Keep two swinging blades on a drone's rotor hub, and let the owner take them off with a small screwdriver. Datum: rotor axis, level with the tops of the blade posts.

The hub is a plate 20.6 × 7.8 mm with round ends. Its two posts, 2.9 mm across, stand at x=±6.3, each topped by a 1.1 mm peg 0.45 mm high. Four blade stops, 1.3 mm across, stand at x=±2.1, y=±2.95 and also end at z=0. A central boss, about 4.4 mm across, ends at z=−0.3 and has a pilot for a 1.2 × 3 mm screw with a 2.3 mm head, 1 mm high. The blades' eyes reach z=−0.1 and must stay free to turn.

At 8,800 rpm each blade pulls outward on its post with about 12 N and lifts with 0.23 N. The cap spins too, so keep it light and balanced, with nothing sharp on top. 800,000 a year.

One screw on the axis keeps the cap balanced and makes a blade change a single-screw job. A lone screw would let the cap turn, so two sockets fit over the post pegs. They also limit how far the posts' tops can lean under the blades' pull.

The cap rests on the posts and the blade stops, which leaves 0.1 mm above the eyes. In the middle a short spigot goes down 0.3 mm to the boss, so the screw clamps solid plastic and doesn't bend the cap. The counterbore is 1.1 mm deep and hides the head.

The outline follows the hub's. It is 1.4 mm thick, but the top is hollowed 0.6 mm deep between narrow ribs to save weight, and its upper edge is rounded to 0.4 mm.

PA6 is tough enough for blade strikes. Everything faces up or down, so a plain two-part mould makes it without slides.

CAD program (build123d, mm):

```python
"""Hub cap. The tops of the blade posts, z=0 in the brief, are at z=20.8 here."""

import math
from build123d import *

DRAFT = 1.0
SMALL, LARGE = 1.2, 1.4  # self-tapping screws
CLEAR = {SMALL: 1.45, LARGE: 1.7}
SINK = {SMALL: 2.7, LARGE: 3.1}
HUB_STEM = 5
CAP_UNDER = 20.8
CAP_TOP = 22.2
HUB_SEAT, CAP_SEAT, CAP_PEG = 20.5, 21.1, 1.1  # one screw holds the cap, and two pegs clock it
HUB_SIZE = (20.6, 7.8)
BLADE_HINGE = 6.3


def tan(degrees):
    return math.tan(math.radians(degrees))


def cut(*tools):
    add(list(tools), mode=Mode.SUBTRACT)


def both(solid):
    """A feature and its mirror image at the opposite x."""
    return [solid, solid.mirror(Plane.YZ)]


def boss(at, d, z0, z1, draft=DRAFT, plane=Plane.XY):
    """A round boss or hole, d across at z0, that narrows toward z1."""
    base = Plane(plane.from_local_coords((*at, z0)), x_dir=plane.x_dir, z_dir=plane.z_dir * math.copysign(1, z1 - z0))
    high = abs(z1 - z0)
    return Solid.make_cone(d / 2, d / 2 - high * tan(draft), high, base) if draft else Solid.make_cylinder(d / 2, high, base)


floor = CAP_TOP - 0.6
with BuildPart() as cap:
    with BuildSketch(Plane.XY.offset(CAP_UNDER)):
        SlotOverall(*HUB_SIZE)
    extrude(amount=CAP_TOP - CAP_UNDER)
    fillet(cap.edges().group_by(Axis.Z)[-1], 0.4)
    with BuildSketch(Plane.XY.offset(floor)):
        SlotOverall(HUB_SIZE[0] - 1.9, HUB_SIZE[1] - 1.9)
        Rectangle(HUB_SIZE[0], 0.7, mode=Mode.SUBTRACT)
        Circle(2.1, mode=Mode.SUBTRACT)
        with GridLocations(2 * BLADE_HINGE, 0, 2, 1):
            Rectangle(0.7, HUB_SIZE[1], mode=Mode.SUBTRACT)
            Circle(0.9, mode=Mode.SUBTRACT)
    extrude(amount=1, mode=Mode.SUBTRACT)
    add(boss((0, 0), HUB_STEM - 0.7, CAP_UNDER, HUB_SEAT, 0))
    cut(boss((0, 0), SINK[SMALL], CAP_TOP, CAP_SEAT, 0), boss((0, 0), CLEAR[SMALL], CAP_SEAT, HUB_SEAT, 0))
    cut(*both(boss((BLADE_HINGE, 0), CAP_PEG + 0.1, CAP_UNDER, CAP_UNDER + 0.5, 5)))

result = cap.part
```
